Four leads climb behind a robot's shoulder and must be turned over into its hollow lower arm. Seen from the shoulder axis, the mounting wall's outer face is 175 mm behind, with two M8 threads 227 and 267 below; the wall ends 212 below. One clamp, 38 wide and 46 tall with an M6 base, holds the leads upright 40 below the axis, on the rear side. A second, with its base 94 above and about 204 behind, points them down and forward, 30° off vertical. The arm leans back to 30° from upright, and its rear surface is then 58 mm behind its own centre line. The leads tug with up to 100 N. We need 120 a year.

Everything lies in one plane, so a single strip with one bend is enough: S355, 6 thick and 40 wide, just wider than the clamps. It is laser-cut with its holes and kinked on the brake at an inside radius of 10.

The strip rises straight up the wall's face and on, standing free, to 45 above the axis, then leans back by 30°. That makes the nose parallel to the arm at its rearmost. The nose is 129 mm from the arm's centre line there; less 46 for the clamp and 58 for the arm, 25 remain. A straight nose would let the arm close in on the clamp.

A tug of 100 N at the upper clamp acts 321 mm above the top screw. That gives 32 N m, or 173 MPa across the strip at the screw's 9 mm hole, about half of yield. The edges are broken, because hands and cables touch them.

The part in build123d (millimetres):

```python
"""Harness guide."""

import math
from build123d import *

SHOULDER_Z = 1565
BREAK = 0.3                                      # chamfer on the cut edges that a hand meets
SPOT, SKIM = 2, 1                                # depths to which seats are faced in plate
CLEAR = {3: 3.4, 4: 4.5, 5: 5.5, 6: 6.6, 8: 9, 10: 11, 12: 13.5, 16: 17.5}


def polar(r, angle):
    return r * math.cos(math.radians(angle)), r * math.sin(math.radians(angle))


PEDESTAL_TOP = 1050
FLANGE_T = 25
FLANGE_TOP = PEDESTAL_TOP + FLANGE_T
RING_Z = FLANGE_TOP - SKIM
RING_H = 51
CASE_1_Z, CASE_1_H, OUTPUT_1_H = RING_Z + RING_H, 70, 25
OUTPUT_1_Z = CASE_1_Z + CASE_1_H + OUTPUT_1_H
TURRET_L = 350
TURRET_T = 25
TURRET_Z = OUTPUT_1_Z - SPOT
FLOOR_TOP = TURRET_Z + TURRET_T
GUIDE_W = 40
GUIDE_T = 6
GUIDE_R = 10
GUIDE_RISE = 45
GUIDE_LEAN = 30
GUIDE_NOSE = 72
GUIDE_BOLTS, GUIDE_CLAMP_Z = (55, 95), -40       # over the floor; over the shoulder axis
DOWN = (Align.CENTER, Align.CENTER, Align.MAX)


def filled(edges):
    face = Face(Wire(edges))
    return face if face.normal_at().Z > 0 else -face


def outline(corners):
    """A face through corners (x, y) or (x, y, radius)."""
    ends, edges = [], []
    for before, corner, after in zip(corners[-1:] + corners, corners, corners[1:] + corners[:1]):
        p, r = Vector(corner[:2]), corner[2] if len(corner) > 2 else 0
        a, b = (Vector(before[:2]) - p).normalized(), (Vector(after[:2]) - p).normalized()
        half = math.radians(a.get_angle(b)) / 2
        reach = r / math.tan(half)
        ends.append((p + a * reach, p + (a + b).normalized() * (r / math.sin(half) - r) if r else None, p + b * reach))
    for (start, middle, end), following in zip(ends, ends[1:] + ends[:1]):
        if middle is not None:
            edges.append(Edge.make_three_point_arc(start, middle, end))
        if (following[0] - end).length > 1e-6:
            edges.append(Edge.make_line(end, following[0]))
    return filled(edges)


def strip(path, t):
    """The section of bent sheet that lies left of path; a corner (x, y, r) is a bend of inside radius r."""
    near, far = [], []
    for k, corner in enumerate(path):
        p = Vector(corner[:2])
        a = (p - Vector(path[k - 1][:2])).normalized() if k else (Vector(path[1][:2]) - p).normalized()
        b = (Vector(path[k + 1][:2]) - p).normalized() if k + 1 < len(path) else a
        left = Vector(-a.Y - b.Y, a.X + b.X) * (t / (1 + a.dot(b)))
        r, turns_left = corner[2] if len(corner) > 2 else 0, a.cross(b).Z > 0
        near.append((p.X, p.Y, r and r + t * turns_left))
        far.append((p.X + left.X, p.Y + left.Y, r and r + t * (not turns_left)))
    return outline(near + far[::-1])


def holes(face, points, d, depth=None):
    """Holes into a face; on a face that looks down, points are still the piece's x and y."""
    with Locations(face), Locations(*[(x, -y if face.z_dir.Z < -0.5 else y) for x, y in points]):
        if depth:
            Cylinder(d / 2, depth, align=DOWN, mode=Mode.SUBTRACT)
        else:
            Hole(d / 2)


def break_edges(part, t):
    """Chamfers the outline and the windows on both faces of a plate or bent sheet of thickness t, but no round hole."""
    rims = [face for face in part.faces() if any(abs(edge.length - t) < 0.01 for edge in face.edges())]
    sides = [face for face in part.faces() if face not in rims]
    cut = [face for face in rims if not any(edge.is_closed for edge in face.edges())]
    on_sides = {edge for side in sides for edge in side.edges()}
    chamfer([edge for face in cut for edge in face.edges() if edge in on_sides], BREAK)


CENTRE = [(0, 0)]
GUIDE_CORNER = (TURRET_L / 2, GUIDE_RISE)
GUIDE_TIP, GUIDE_SEAT = (Vector(GUIDE_CORNER) + Vector(polar(reach, 90 - GUIDE_LEAN)) for reach in (GUIDE_NOSE, GUIDE_NOSE - 15))
GUIDE_PATH = [(GUIDE_TIP.X, GUIDE_TIP.Y), (*GUIDE_CORNER, GUIDE_R), (TURRET_L / 2, FLOOR_TOP - SHOULDER_Z + GUIDE_BOLTS[0] - 15)]
GUIDE_SEATS = [Plane(point, x_dir=polar(1, 90 + turn), z_dir=polar(1, turn))    # of its two clamps: on its back, and on the front of its nose
               for point, turn in (((TURRET_L / 2 + GUIDE_T, GUIDE_CLAMP_Z), 0), (GUIDE_SEAT, 180 - GUIDE_LEAN))]


def harness_guide():
    """About the shoulder axis; x to the rear, y upward. Its nose leans back, clear of the lower arm."""
    with BuildPart() as guide:
        extrude(strip(GUIDE_PATH, GUIDE_T), GUIDE_W / 2, both=True)
        for seat in GUIDE_SEATS:
            holes(seat, CENTRE, CLEAR[6], GUIDE_T)
        holes(Plane.YZ.offset(TURRET_L / 2 + GUIDE_T), [(FLOOR_TOP - SHOULDER_Z + h, 0) for h in GUIDE_BOLTS], CLEAR[8], GUIDE_T)
    return guide.part


blank = harness_guide()
t = GUIDE_T

with BuildPart() as sheet:
    add(blank)
    break_edges(sheet, t)

result = sheet.part
```
